Please design the block that joins the air lines of a vacuum sealer. It stands on a 1.5 mm sheet deck. The datum is the deck's top and the axis of a 40 mm hole in it.

- A spin-on filter, 38 mm in diameter, comes up through the hole and seals on the block's underside. Dirty air enters it through a ring groove of 12 mm mean radius; clean air returns through its central G1/4 stud, 8 mm long.
- To the left a suction valve, to the right a gas valve, each on a G1/4 nipple with 8 mm of thread. Their axis is 36.5 mm above the deck, and the nipples' shoulders stand 25 mm from the datum axis.
- On top, two G1/8 hose fittings with 7 mm threads, 16 mm over corners: a gauge on the clean side, the bag's nozzle on the dirty side with the gas.
- The deck has 5.5 mm holes at (-18.5, -18.5) and (18.5, 18.5).

Pressure runs from 0.8 bar below atmosphere to 2 bar above. The nozzle's free section is 21 mm². 800 a year.

Two chambers are needed, dirty on the right and clean on the left, and straight drillings can make both. So I saw the block from 6061 aluminium bar, face it, and drill and tap it from four sides. No cross-hole needs a plug.

On the right, a 6 mm hole runs from the nozzle's port straight down to the filter's ring groove, 12 mm off the axis, and a 7 mm hole from the gas valve meets it. The 6 mm hole has 28 mm², more than the nozzle. On the left, a 7 mm hole leads from the suction valve to the central 8 mm bore over the filter's stud. The gauge needs only 5 mm.

The right-hand hole stops 5 mm short of the central bore. The thinnest wall between the chambers is 2.4 mm, beside the thread for the filter's stud. The block is 50 x 50 mm and 56.5 mm high. That leaves 3.4 mm between the top ports' floors and the side threads.

Two threaded holes, 14 mm deep, take M5 screws from under the deck.

The model, in build123d:

```python
"""Manifold. The right chamber joins nozzle and gas valve to the filter's inlet.

The origin is where the valves' axis crosses that of the deck's hole, 36.5 mm above the deck's top.
"""

from build123d import *

SIDES = (-1, 1)  # left, right; or front, rear
SHEET = 1.5
G_8, G_4 = 9.73, 13.16  # ISO 228 G1/8 and G1/4
TABLE_Z = 613
RAIL_H = 51
RAIL_FOOT_T = 3
RAIL_Z = TABLE_Z + RAIL_FOOT_T
RAIL_TOP = RAIL_Z + RAIL_H
SEAL_Z = 830
HEAD_FLOOR = RAIL_TOP - SEAL_Z
DECK_Z = HEAD_FLOOR + SHEET
AIR_Z = -125
AIR_TOP = 20
MANIFOLD_W = 50
PORT_X = 12
PORT_DEPTH = 13
MANIFOLD_PORTS, MANIFOLD_SCREWS = [(s * PORT_X, 0) for s in SIDES], [(s * 18.5, s * 18.5) for s in SIDES]  # ports for gauge and nozzle


def side(x):
    """Sketches in y and z, seen from the right."""
    return Plane.YZ.offset(x)


def level(z):
    return Plane.XY.offset(z)


def outline(plane, points):
    """A closed outline through (u, v), or (u, v, corner radius)."""
    with BuildSketch(plane) as sketch:
        Polygon(*[p[:2] for p in points], align=None)
        for p in points:
            if len(p) > 2:
                fillet(sketch.vertices().sort_by_distance((*p[:2], 0))[0], p[2])
    return sketch.sketch


def window(plane, u0, u1, v0, v1, r=0):
    return outline(plane, [(u, v, r) if r else (u, v) for u, v in ((u0, v0), (u1, v0), (u1, v1), (u0, v1))])


def circles(plane, spots, d):
    with BuildSketch(plane) as sketch:
        with Locations(*spots):
            Circle(d / 2)
    return sketch.sketch


def cut(sketch, depth):
    """Cuts into the face that the sketch lies on."""
    extrude(sketch, amount=-depth, mode=Mode.SUBTRACT)


def drill(plane, spots, d, depth):
    cut(circles(plane, spots, d), depth)


def turn(z, *steps, lead=0, mode=Mode.ADD):
    """Revolves (diameter, length) steps upward from z, with a lead-in chamfer at both ends."""
    points = [(0, z)]
    for d, length in steps:
        points += [(d / 2, z), (d / 2, z + length)][points[-1] == (d / 2, z):]
        z += length
    if lead:
        (r0, z0), (r1, z1) = points[1], points[-1]
        points = [points[0], (r0 - lead, z0), (r0, z0 + lead), *points[2:-1], (r1, z1 - lead), (r1 - lead, z1)]
    revolve(outline(Plane.XZ, [*points, (0, z)]), Axis.Z, mode=mode)


def bore(z, *steps):
    turn(z, *steps, mode=Mode.SUBTRACT)


floor, half = DECK_Z - AIR_Z, MANIFOLD_W / 2
with BuildPart() as part:
    extrude(window(level(floor), -half, half, -half, half), amount=AIR_TOP - floor)
    for s, depth in zip(SIDES, (half, half - PORT_X + 3)):
        drill(side(s * half), [(0, 0)], G_4, s * PORT_DEPTH)
        drill(side(s * half), [(0, 0)], 7, s * depth)
    drill(level(AIR_TOP), MANIFOLD_PORTS, G_8, 10)
    drill(level(AIR_TOP), MANIFOLD_PORTS[:1], 5, AIR_TOP)
    drill(level(AIR_TOP), MANIFOLD_PORTS[1:], 6, AIR_TOP - floor)
    bore(floor, (G_4, PORT_DEPTH), (8, 4 - floor - PORT_DEPTH))
    drill(level(floor), MANIFOLD_SCREWS, 5, -14)

result = part.part
```
